Lower shell of a toy robot's head. Origin: mid-plane, at the seam; y rearward, z up, in mm.

- Upper shell: seam z 0, 66.8 wide in front, y -19.3 to 45.8. Its 4.6 mm bosses end at z -0.8, at (±24.6, 5), (0, 37); 2.3 mm screws from below.
- Neck: top at z -17.5; screws from above at (±7, 7.5), where its bosses rise 1.5 higher.
- Spindle: 2.5 mm, upright at (0, 21), needs a bearing; pinion above z -8.3.
- Level shaft: 2.5 mm along y in the seam at x 0, borne from y 12 to 14.4. Behind that the spindle's pinion drives its crown gear, 14.3 across, whose hub pushes forward on the bearing.
- Window and eye plate: 1.6 thick, fronts at y -13.6 and -3.9; 62.6 and 61.6 wide, reaching z -15.7.
- Eye gears: 30 across, x ±13, y -10 to -4.4.
- Ears: 5 mm square pegs in the seam at y 18.3, 9 mm washers inside; 90 N outward.

100,000 a year.

Since the seam runs through the eye and ear axes, nearly everything can be laid in from above: the level shaft in a half bearing, each ear's peg in a half notch, and window and eye plate between pairs of ribs. That saves clips and screws.

The shell is ABS, 1.5 mm thick, and moulded. Only the visor's opening in front faces sideways, so one slide forms it. Along the floor, the rib ahead of the window would leave a groove behind the visor's frame that is 1.5 mm deep but only 0.1 to 0.3 mm wide, too thin for the mould's steel. So this groove is filled to the rib's height, and on round the corners up to z -9, where it is 1 mm wide. Frame, filling and rib together are about 3.5 mm thick along the floor and 4.4 mm at the filling's upper ends, so sink marks may show under the chin and on the sides.

The spindle's bearing is a tube on the floor, 8.8 mm long, with 0.1 mm of play at its top and, through the draft, 0.3 mm at its foot. It ends 0.4 mm under the pinion and so holds the spindle close to the load.

Three wells sink the screws and cup the upper shell's bosses, which also lines up the seam. Two short bosses with recesses sit on the neck. An ear's pull reaches both shells through the washer, at about 2.5 MPa under it, and small gussets beside the washers stiffen the wall there.

The model, in CadQuery:

```python
"""Head bottom. Here z is counted from the floor under the toy: the seam, the brief's z 0, lies at 139.5."""

from math import atan, degrees, radians, tan
import cadquery as cq

WALL = 1.5
DRAFT = 1
RIB_DRAFT = 0.6
LINE = 0.35  # depth of panel lines
CLEAR_D = 2.7
BOSS_D = 4.6
WELL_D, WELL_OUT, REGISTER = 5.2, 7.6, 0.8  # a well sinks the screw's head and cups the end of its boss
BODY_D = 2.5
RUN = 0.1
THRUST = 0.05
CHAMFER = 0.3
GEAR_L = 4
CROWN_END = 2.5 + GEAR_L
PINION_AT = 6.3  # from the crown's axis to the middle of its pinion
FLAT_PITCH = 21
SPINDLE_Y = FLAT_PITCH
EYE_X = 13
EYE_FACE = -10
TORSO_Y = 10
NECK_R = 13.5
NECK_SCREW = (7, 7.5)
HEAD_LOW, EYE_Z, HEAD_TOP = 122, 139.5, 159.7  # the shells part level with the eyes
HEAD_HALF, HEAD_TAPER, HEAD_REAR, HEAD_R = 33.4, 0.05, 45.8, 8.5
VISOR_Y, VISOR_LEAN, VISOR_LIP = -19.3, 0.13, 1.7
VISOR_OPENING, VISOR_OPENING_R = [(27.8, 126), (29.4, EYE_Z - 3), (29.1, 155)], 6
PANE_Y = -13.6
PLATE_Y = -3.9
PANEL_T = 1.6
JACK_SEAT_Y = 12
HEAD_SCREWS = [(24.6, 5), (0, 37)]
EAR_Y = 18.3
EAR_PEG = 5


def both(half):
    """An outline from its +x half."""
    return [*half, *[(-x, y) for x, y in reversed(half) if x]]


def rect(u0, u1, v0, v1):
    return [(u0, v0), (u1, v0), (u1, v1), (u0, v1)]


def pairs(*spots):
    """Each spot and its mirror image."""
    return [(s * x, y) for x, y in spots for s in ((1, -1) if x else (1,))]


def mirrored(corners, side):
    return [(side * x, y) for x, y in corners]


def outline(corners, inset=0):
    """The corners of an outline with its edges moved in by inset."""
    spots = [cq.Vector(u, v, 0) for u, v in corners]
    hand = 1 if sum(a.cross(b).z for a, b in zip(spots, spots[1:] + spots[:1])) > 0 else -1
    moved = []
    for k, p in enumerate(spots):
        a, b = (p - spots[k - 1]).normalized(), (spots[(k + 1) % len(spots)] - p).normalized()
        shift = hand * inset / (1 + a.dot(b))
        moved.append((p.x - (a.y + b.y) * shift, p.y + (a.x + b.x) * shift))
    return moved


def prism(corners, start, end, axis="z", draft=0):
    """An outline drawn along an axis from start to end; it narrows toward the end by the draft."""
    first, last = [
        [(u, v, level) if axis == "z" else (u, level, v) for u, v in outline(corners, inset)]
        for level, inset in ((start, 0), (end, abs(end - start) * tan(radians(draft))))
    ]
    sides = [[first[k - 1], first[k], last[k], last[k - 1]] for k in range(len(first))]
    faces = [cq.Face.makeFromWires(cq.Wire.makePolygon(p, close=True)) for p in (first, last, *sides)]
    return cq.Workplane(obj=cq.Solid.makeSolid(cq.Shell.makeShell(faces)))


def turned(corners, at=(0, 0)):
    """A section of corners (radius, level) revolved about a vertical axis."""
    return cq.Workplane("XZ", origin=(at[0], at[1], 0)).polyline(corners).close().revolve(360, (0, 0, 0), (0, 1, 0))


def beyond(point, normal, size=400):
    """All that lies on the side of a plane to which its normal points."""
    return cq.Workplane(cq.Plane(point, normal=normal)).rect(size, size).extrude(size)


def pebble(facets, r, inset=0):
    """A block cut by facets (point, outward normal), mirrored about x = 0, with every edge rounded to r."""
    core = cq.Workplane("XY").box(600, 600, 600)
    for point, normal in facets:
        for s in (1, -1) if normal[0] else (1,):
            n = cq.Vector(s * normal[0], normal[1], normal[2]).normalized()
            core = core.cut(beyond(cq.Vector(s * point[0], point[1], point[2]) - n * r, n, 2000))
    skins = core.solids().shell(r - inset).shells().vals()
    return cq.Workplane(obj=cq.Solid.makeSolid(max(skins, key=lambda s: s.Area())))


def stroke(start, end, width):
    """The outline of a straight line of some width."""
    a, b = cq.Vector(*start, 0), cq.Vector(*end, 0)
    way = (b - a).normalized()
    side = cq.Vector(-way.y, way.x, 0) * (width / 2)
    return [(p.x, p.y) for p in (a + side, b + side, b - side, a - side)]


def boss(at, tip, root, d=BOSS_D):
    """A post that grows from d at its tip down toward its root."""
    height = tip - root
    return cq.Solid.makeCone(d / 2, d / 2 + height * tan(radians(RIB_DRAFT)), height, cq.Vector(*at, tip), cq.Vector(0, 0, -1))


def well_hole(at, meet, mouth):
    """Counterbore, clearance hole, and the cup with its lead-in for the boss."""
    grow = (meet - mouth) * tan(radians(RIB_DRAFT))
    seat, cup, top = meet - WALL, BOSS_D / 2 + 0.1, meet + REGISTER + 0.1
    return turned([(0, mouth), (WELL_D / 2 + grow, mouth), (WELL_D / 2, seat), (CLEAR_D / 2, seat),
                   (CLEAR_D / 2, meet), (cup, meet), (cup + 0.3, top), (0, top)], at)


def bore(d, start, end, at, draft=0, lead=CHAMFER):
    """A hole, d across at its end, with a lead-in at its start."""
    mouth = d / 2 + (end - start) * tan(radians(draft))
    return turned([(0, start), (mouth + lead, start), (mouth, start + lead), (d / 2, end), (0, end)], at)


def head_form(inset=0):
    """The lower shell's form, drawn on past the seam and the visor."""
    lean = -0.11
    facets = [
        ((HEAD_HALF, VISOR_Y, EYE_Z), (1, HEAD_TAPER, lean)),
        ((0, HEAD_REAR, EYE_Z), (0, 1, lean)),
        ((0, VISOR_Y - 20, 0), (0, -1, 0)),
        ((0, 0, EYE_Z + 15), (0, 0, 1)),
        ((0, 0, HEAD_LOW), (0, 0, -1)),
        ((0, HEAD_REAR - 4.2, HEAD_LOW + 5), (0, 1, -0.9)),
        ((0, 24, HEAD_LOW), (0, 0.14, -1)),
    ]
    return pebble(facets, HEAD_R, inset)


def before_visor(depth=0):
    return beyond((0, VISOR_Y + depth, EYE_Z), (0, -1, -VISOR_LEAN))


SPINDLE_AT = (0, SPINDLE_Y)
EAR_X = HEAD_HALF - HEAD_TAPER * (EAR_Y - VISOR_Y) + 0.05
FRAME_T = 2.2


def visor_opening():
    """The opening narrows inward from its mouth ahead of the visor."""
    depth = 10.3
    grow = depth * tan(radians(DRAFT))
    mouth = outline(both(VISOR_OPENING), -grow)
    section = cq.Sketch().polygon([*mouth, mouth[0]]).vertices("<Y").fillet(VISOR_OPENING_R + grow)
    plane = cq.Plane((0, VISOR_Y - 6, 0), xDir=(-1, 0, 0), normal=(0, 1, 0))
    return cq.Workplane(plane).placeSketch(section).extrude(depth, taper=DRAFT)


def ear_notch(side):
    width = EAR_PEG + 0.24
    return (
        cq.Workplane("XY")
        .box(3.6, width, width)
        .translate((-side * 0.8, 0, 0))
        .rotate((0, 0, 0), (0, 0, 1), side * degrees(atan(HEAD_TAPER)))
        .translate((side * EAR_X, EAR_Y, EYE_Z))
    )


def panel_outline(less):
    """The outline of the pane and of the eye plate, just inside the shells."""
    half = HEAD_HALF - WALL - less
    return both([(half - 1.75, HEAD_LOW + WALL + 0.25), (half, EYE_Z), (half - 0.35, HEAD_TOP - WALL - 1.5 * less + 0.1)])


# the shell, with its visor's frame
clip = head_form(0.7)
head = head_form().cut(before_visor()).cut(beyond((0, 0, EYE_Z), (0, 0, 1)))
head = head.faces("<Y").edges("not >Z").fillet(VISOR_LIP)
head = head.cut(visor_opening())
rim = cq.selectors.BoxSelector((-30, VISOR_Y - 5, 125.5), (30, VISOR_Y + 9, EYE_Z + 0.5), boundingbox=True)
head = head.faces("%PLANE").faces("<Y").edges(rim).fillet(1.2)
head = head.cut(head_form(WALL).cut(before_visor(FRAME_T)))

# ribs on both sides of the pane and of the eye plate
for y, inset in ((PANE_Y, 1.0), (PLATE_Y, 1.6)):
    room = prism(outline(panel_outline(inset), 1.3), y - 4, y + 5, "y")
    room = room.edges("|Y").edges("<Z").fillet(HEAD_R - WALL - 1.3)
    slabs = [prism(rect(-40, 40, a, a + 0.95), EYE_Z, HEAD_LOW, draft=-0.5) for a in (y - 1.2, y + PANEL_T + 0.25)]
    if y == PANE_Y:  # fill the groove behind the visor's frame, up to where the mould's steel is 1 mm thick
        slabs[0] = slabs[0].union(prism(rect(-40, 40, y - 2.5, y - 0.7), HEAD_LOW, EYE_Z - 9))
    for slab in slabs:
        head = head.union(slab.intersect(clip).cut(room))

jack_seat = prism(rect(-3.5, 3.5, JACK_SEAT_Y, SPINDLE_Y - CROWN_END - THRUST), EYE_Z, HEAD_LOW, draft=-RIB_DRAFT)
head = head.union(jack_seat.intersect(clip))

# beside the ears' washers
for y in (EAR_Y - 5.8, EAR_Y + 5.8):
    for s in (1, -1):
        corners = [(EAR_X, EYE_Z), (EAR_X - 3.5, EYE_Z), (EAR_X - 12, HEAD_LOW), (EAR_X, HEAD_LOW)]
        gusset = prism(mirrored(corners, s), y - 1, y + 1, "y")
        gusset = gusset.intersect(prism(rect(-40, 40, y - 0.5, y + 0.5), EYE_Z, HEAD_LOW, draft=-0.5))
        head = head.union(gusset.intersect(clip))

head = head.cut(cq.Workplane("XZ", origin=(0, JACK_SEAT_Y - 1, EYE_Z)).circle((BODY_D + RUN) / 2).extrude(JACK_SEAT_Y - 1 - (SPINDLE_Y - 5)))
for s in (1, -1):
    head = head.cut(ear_notch(s))
for x, z in pairs((EYE_X, EYE_Z)):
    head = head.cut(cq.Workplane("XZ", origin=(x, EYE_FACE, z)).circle(31 / 2).extrude(EYE_FACE - PLATE_Y))

# the steps inside the visor's frame
meet = EYE_Z - REGISTER
chin = both([(16, HEAD_LOW + 2), (15.6, 125.8), (14.2, 127.3)])
cheek = [(29.6, EYE_Z), (28.5, EYE_Z - 1.6), (28.2, 135), (27, 130.5), (25.4, 126.6), (28.6, 128), (30.6, EYE_Z)]
frame = before_visor(FRAME_T).cut(before_visor(0.6))
for tab in (chin, cheek, mirrored(cheek, -1)):
    head = head.union(prism(tab, VISOR_Y + 5, VISOR_Y, "y", DRAFT).intersect(frame))

# the panel line under each ear
line_form = head_form(LINE)
for s in (1, -1):
    line = prism(mirrored(rect(NECK_R + 2, 40, TORSO_Y, TORSO_Y + 0.7), s), HEAD_LOW - 1, EYE_Z - 6, draft=RIB_DRAFT)
    head = head.cut(line.cut(line_form))

# wells, bosses and the ribs between them
well_form = head_form(0.6)
for at in pairs(*HEAD_SCREWS):
    head = head.union(well_form.intersect(boss(at, meet + REGISTER, HEAD_LOW, WELL_OUT)))
for at in pairs(NECK_SCREW):
    head = head.union(boss(at, HEAD_LOW + 2 * WALL, HEAD_LOW + 1, WELL_OUT))
head = head.union(boss(SPINDLE_AT, EYE_Z - PINION_AT - GEAR_L / 2 - 0.4, HEAD_LOW + 1, 5.2))
for s in (1, -1):
    rib = stroke((NECK_SCREW[0] + 3, NECK_SCREW[1]), HEAD_SCREWS[0], 1.2)
    head = head.union(prism(mirrored(rib, s), HEAD_LOW + 1, HEAD_LOW + 6, draft=RIB_DRAFT))

# screw holes and the spindle's bore
for at in pairs(*HEAD_SCREWS):
    head = head.cut(well_hole(at, meet, HEAD_LOW - 1))
head = head.cut(bore(BODY_D + RUN, HEAD_LOW, EYE_Z - PINION_AT - GEAR_L / 2, SPINDLE_AT, draft=RIB_DRAFT))
cup = (BOSS_D + 0.2) / 2
for at in pairs(NECK_SCREW):
    head = head.cut(turned([
        (0, HEAD_LOW - 0.1),
        (cup + (WALL + 0.1) * tan(radians(8)), HEAD_LOW - 0.1),
        (cup, HEAD_LOW + WALL),
        (CLEAR_D / 2, HEAD_LOW + WALL),
        (CLEAR_D / 2, HEAD_LOW + 4),
        (0, HEAD_LOW + 4),
    ], at))

result = head
```
